Three flat straps run in from the legs of a walking robot. The deck joins them in the middle and carries the electronics.

Datum: the rotor axis and the straps' top face, with y to the rear.
- Straps, 3 mm thick, at 90, 210 and 330 degrees. Each has 4.5 mm holes at 25 mm on its centre line and at 48 mm, 15 mm to each side. Screws come from below.
- A box lies flat on top. Four M3 studs through its floor stand at x = ±50, y = -18 and 26, and reach 4 mm into the deck.
- A terminal strip has M3 screws at x = -44 and 56, y = -45.5, reaching 4.6 mm in.
- Wires hang down at y = -62.
- With the 5 kg robot on one foot, that leg's strap pulls with about 120 N. Landings add to it.

One a year. Light weight matters.

The straps meet only here, so the deck must pass each one's pull to the other two. A flat 6 mm plate of 6061 does that, and every fixing can thread straight into it.

An M4 x 8 screw goes through the 3 mm strap and 5 mm into the deck. It holds well and cannot reach the box above. The M3 studs and screws have room as well.

The outline is 124 mm wide and runs from y = -56 to 58, with the two rear corners cut off. It reaches just far enough for the terminal strip's outer screw and the rear strap, and it stays behind the hanging wires. Three 26 mm windows save about 26 g.

Laser cutting suits a single flat piece. The threads are drilled and tapped afterwards in a jig.

The part in build123d (millimetres):

```python
"""Deck."""

import math
from build123d import *

LEG_BEARINGS = (210, 330, 90)  # left, right and rear leg
BRACE_SCREWS = [(25, 0), (48, -15), (48, 15)]
DECK_T = 6
DECK = [(-62, -56), (62, -56), (62, 32), (24, 58), (-24, 58), (-62, 32)]
DECK_CORNER = 6
DECK_WINDOWS = [(0, -30), (-27, 17), (27, 17)]
DECK_WINDOW_D = 26
TERMINAL_AT = (6, -45.5)
TERMINAL_FIXING = 50
MOTOR_BOARD_Y = 4
MOTOR_BOARD_HOLES = (100, 44)


def polar(radius, angle, centre=(0, 0)):
    return centre[0] + radius * math.cos(math.radians(angle)), centre[1] + radius * math.sin(math.radians(angle))


def bearing_of(start, end):
    return math.degrees(math.atan2(end[1] - start[1], end[0] - start[0]))


def turned(point, angle):
    return polar(math.hypot(*point), angle + bearing_of((0, 0), point))


def grid(size, centre=(0, 0)):
    return [(centre[0] + i * size[0] / 2, centre[1] + j * size[1] / 2) for i in (-1, 1) for j in (-1, 1)]


DECK_SCREWS = [turned(point, bearing) for bearing in LEG_BEARINGS for point in BRACE_SCREWS]
BOARD_POSTS = grid(MOTOR_BOARD_HOLES, (0, MOTOR_BOARD_Y))
TERMINAL_SCREWS = [(TERMINAL_AT[0] + side * TERMINAL_FIXING, TERMINAL_AT[1]) for side in (-1, 1)]


def rounded_polygon(points, radius):
    with BuildSketch(mode=Mode.PRIVATE) as outline:
        Polygon(*points, align=None)
        fillet(outline.vertices(), radius)
    return outline.sketch


with BuildPart() as deck:
    extrude(rounded_polygon(DECK, DECK_CORNER), amount=DECK_T)
    with Locations(*DECK_WINDOWS):
        Hole(DECK_WINDOW_D / 2)
    with Locations(*DECK_SCREWS):
        Hole(4 / 2)
    with Locations(*BOARD_POSTS, *TERMINAL_SCREWS):
        Hole(3 / 2)

result = deck.part
```
